Lower right side cover of a serving robot's base. Origin on the floor between the drive wheels, X forward, right is -Y.

Base outline: side 225 from the middle at x -30, radius 3000; front at x 270, radius 900; front corner R135; rear corner R85; rear at x -264, radius 1500.

- Floor plate: edge 17 inside the outline, underside at z 29.2. M4 threads at (162, -193), (97, -199), (-107, -201), (-238, -98).
- Above: clips form a pocket, open downward, from 2.5 to 7.9 inside the outline, z 195 to 209.
- Front cover starts at x 177, rear panel at y -82.
- Drive wheel: 172 diameter, y -155 to -205.
- Castors sweep 61 about (185, -105) and 64 about (-175, -140), down to the floor.

It takes kicks and mop water, and must clear 8 mm sills. 300 a year.

A kicked cover should give and spring back, so this is 3 mm ABS, black right through. It is thermoformed as a tub and cut at the seams, 0.8 mm short of front cover and rear panel.

The wall leans. It lies 8.1 mm inside the outline at the hem and 4.25 mm at its top, z 206. That is 1.2 degrees of draft, and it brings the 3 mm edge into the clips' pocket. No screw is needed up there.

The hem turns inward under the floor plate with an 8 mm radius outside. Four 5 mm holes meet the threads. Its underside is at z 26, well above an 8 mm sill.

The hem is cut back where wheels pass: 164 mm long and out to y -208 at the drive wheel, and to a radius of 67 mm round the rear castor. The front castor's sweep stays 15 mm clear of this hem. The skirt goes on from below, edge first into the clips, then the screws.

The model, in FreeCAD:

```python
"""Right skirt."""

import math
import FreeCAD as App
import Part
from FreeCAD import Vector

PLATE = 4.76
WALL = 3
SEAM = 0.8
FLOOR_Z = 34  # top of the bottom plate
HEM_Z = FLOOR_Z - PLATE - WALL  # underside of the skirt
SKIRT_Z = 206
BASE = (-264, 270, 225, -30, 85, 135, 1500, 900, 3000)
CHIN_X = 177
DOCK_HALF = 82
SKIRT_INSET, HEM_INSET, HEM_R, HEM_LIP = 4.25, 8.1, 8, 29
WHEEL_BAY = (164, 150, 208)  # length, inner and outer y
REAR_X = -175
REAR_Y = 140
CASTOR_SWING = 65
SKIRT_LEAN = (HEM_INSET - SKIRT_INSET) / (SKIRT_Z - HEM_Z)


def zone(x0=-400, x1=400, y0=-400, y1=400, z0=-400, z1=1400):
    return Part.makeBox(x1 - x0, y1 - y0, z1 - z0, Vector(x0, y0, z0))


def plan_arcs(plan):
    """Centre, radius and the outward directions at both ends of each arc of a plan, anticlockwise."""
    rear, front, half, mid, r_rear, r_front, bow_rear, bow_front, bow_side = plan
    side, centres, radii = Vector(mid, half - bow_side, 0), [], []
    for end, r, bow, way in ((front, r_front, bow_front, 1), (rear, r_rear, bow_rear, -1)):
        centre = Vector(end - way * bow, 0, 0)
        gap, toward = (side - centre).Length, (side - centre).normalize()
        along = ((bow - r) ** 2 - (bow_side - r) ** 2 + gap ** 2) / (2 * gap)
        across = way * math.sqrt((bow - r) ** 2 - along ** 2)
        corner = centre + toward * along + Vector(-toward.y, toward.x, 0) * across
        centres += [Vector(corner.x, -way * corner.y, 0), centre, Vector(corner.x, way * corner.y, 0), Vector(mid, way * side.y, 0)]
        radii += [r, bow, r, bow_side]
    meets = [(centres[k] - centres[k - 1]).normalize() * (-1) ** k for k in range(8)]
    return list(zip(centres, radii, meets, meets[1:] + meets[:1]))


def bowed(plan, inset=0.0, z=0.0):
    return Part.Wire([Part.Arc(*(centre + Vector(0, 0, z) + n * (r - inset) for n in (a, (a + b).normalize(), b))).toShape()
                      for centre, r, a, b in plan_arcs(plan)])


def tub(plan, z_open, inset_open, z_shut, inset_shut, radius):
    """A drafted body on a plan, rounded at its shut end."""
    body = Part.makeLoft([bowed(plan, inset_open, z_open), bowed(plan, inset_shut, z_shut)], True, True)
    return body.makeFillet(radius, [e for e in body.Edges if abs(e.CenterOfMass.z - z_shut) < 0.01])


def skirt_inset(z):
    return HEM_INSET - SKIRT_LEAN * (z - HEM_Z)


def skirt_body(inset, top):
    return tub(BASE, top, skirt_inset(top) + inset, HEM_Z + inset, skirt_inset(HEM_Z + inset) + inset, HEM_R - inset)


def hem_opening():
    """The opening in the skirt's hem, widened at the drive wheels and round the swing of the rear castor."""
    lip = Part.Face(bowed(BASE, HEM_LIP)).extrude(Vector(0, 0, FLOOR_Z))
    bay = Part.makeBox(WHEEL_BAY[0], 2 * WHEEL_BAY[2], FLOOR_Z, Vector(-WHEEL_BAY[0] / 2, -WHEEL_BAY[2], 0))
    bay = bay.makeFillet(6, [e for e in bay.Edges if abs(e.CenterOfMass.z - FLOOR_Z / 2) < 0.01])
    radius = CASTOR_SWING + 2
    well = Part.makeCylinder(radius, FLOOR_Z, Vector(REAR_X, -REAR_Y, 0))
    opening = lip.fuse(bay).removeSplitter().fuse(well).removeSplitter()

    corners = []
    for e in opening.Edges:
        p = e.CenterOfMass
        if abs(p.z - FLOOR_Z / 2) > 0.01:
            continue
        at_bay = abs(abs(p.x) - WHEEL_BAY[0] / 2) < 0.01 and abs(p.y) < WHEEL_BAY[2] - 7
        at_well = abs(math.hypot(p.x - REAR_X, p.y + REAR_Y) - radius) < 0.01
        if at_bay or at_well:
            corners.append(e)
    return opening.makeFillet(4, corners)


def base_rim(bearing, inset, z):
    """A place on the base's outline at a bearing from the origin."""
    ray = Vector(math.cos(math.radians(bearing)), math.sin(math.radians(bearing)), 0)
    for centre, r, a, b in plan_arcs(BASE):
        if (centre + a * (r - inset)).cross(ray).z >= 0 and ray.cross(centre + b * (r - inset)).z > 0:
            point = ray * (centre.dot(ray) + math.sqrt((r - inset) ** 2 - centre.cross(ray).z ** 2))
            return Vector(point.x, point.y, z)


HEM_SCREWS = [base_rim(b, HEM_LIP - 6, 0) for b in (-50, -64, -118, -157.5)]


def skirt(top, **bounds):
    part = skirt_body(0, top).cut(skirt_body(WALL, top + 1))
    part = part.cut(hem_opening())
    return part.common(zone(**bounds))


def make_right_skirt():
    part = skirt(SKIRT_Z, x1=CHIN_X - SEAM, y1=-DOCK_HALF - SEAM)
    for spot in HEM_SCREWS:
        part = part.cut(Part.makeCylinder(5 / 2, FLOOR_Z, spot))
    return part


result = make_right_skirt()
Part.show(result)
```
